Pumps, filters and acid lines hang in a bay behind the bench's front doors. Two like panes side by side must shield whoever opens the doors, let him see a leak, and slide aside by hand for service. Design the pane.

The bay is 1380 mm wide between its side walls. Heights are from the lower groove's floor, which is 296 mm above the room's floor. The lower groove is 20 mm deep. The upper one begins at 744 mm and ends at 764 mm. Both are 6 mm wide. The two panes run in separate grooves 10 mm apart, centre to centre, and must pass each other. The upper rail goes on last, and the panes should not lift out.

Expect acid fumes and splashes, normally under 60 °C; a jet at 150 °C is to be tested. Someone may lean on it with 50 N. 48 a year.

Seeing a leak calls for a clear sheet, and clear PVC also stands acid splashes. A jet at 150 °C must be tested.

The pane is 5 mm thick, which leaves 0.5 mm at each side in its groove and 5 mm between the two panes. A thicker handle on the rear one would catch, so each pane has two finger grips sunk 2.5 mm into its front, 24 × 120 mm. They sit about 870 mm above the floor, in easy reach.

At 720 mm wide, two panes overlap by 60 mm when shut, and either slides 660 mm. The height is 763 mm: 19 mm stands in the upper groove, with 1 mm of play. As the lower groove is 20 mm deep, the pane cannot be lifted out.

A push of 50 N in the middle gives 50 × 724 / 4 / 3000 = 3 MPa.

Outline and grips are routed from sheet.

CAD program (CadQuery, mm):

```python
"""Splash pane. Two overlap in front of the plumbing, and slide past each other for service."""

import cadquery as cq

DECK_Z = 1100
PLATE = 10
SKIRT_Z = 266
GUARD_RAIL = (24, 50)
GUARD_GROOVE = (6, 20)
SPLASH_PANE = (720, 5)
PANE_LAP = 19

(w, t), h = SPLASH_PANE, DECK_Z - PLATE - SKIRT_Z - 2 * GUARD_RAIL[1] + GUARD_GROOVE[1] + PANE_LAP

# finger grips
grips = (
    cq.Sketch()
    .push([(-w / 4, 0.75 * h), (w / 4, 0.75 * h)])
    .rect(24, 120)
    .reset()
    .vertices()
    .fillet(8)
)

pane = (
    cq.Workplane("XY")
    .box(w, h, t, centered=(True, False, False))
    .faces(">Z")
    .workplane(origin=(0, 0, 0))
    .placeSketch(grips)
    .cutBlind(-t / 2)
)

result = pane
```
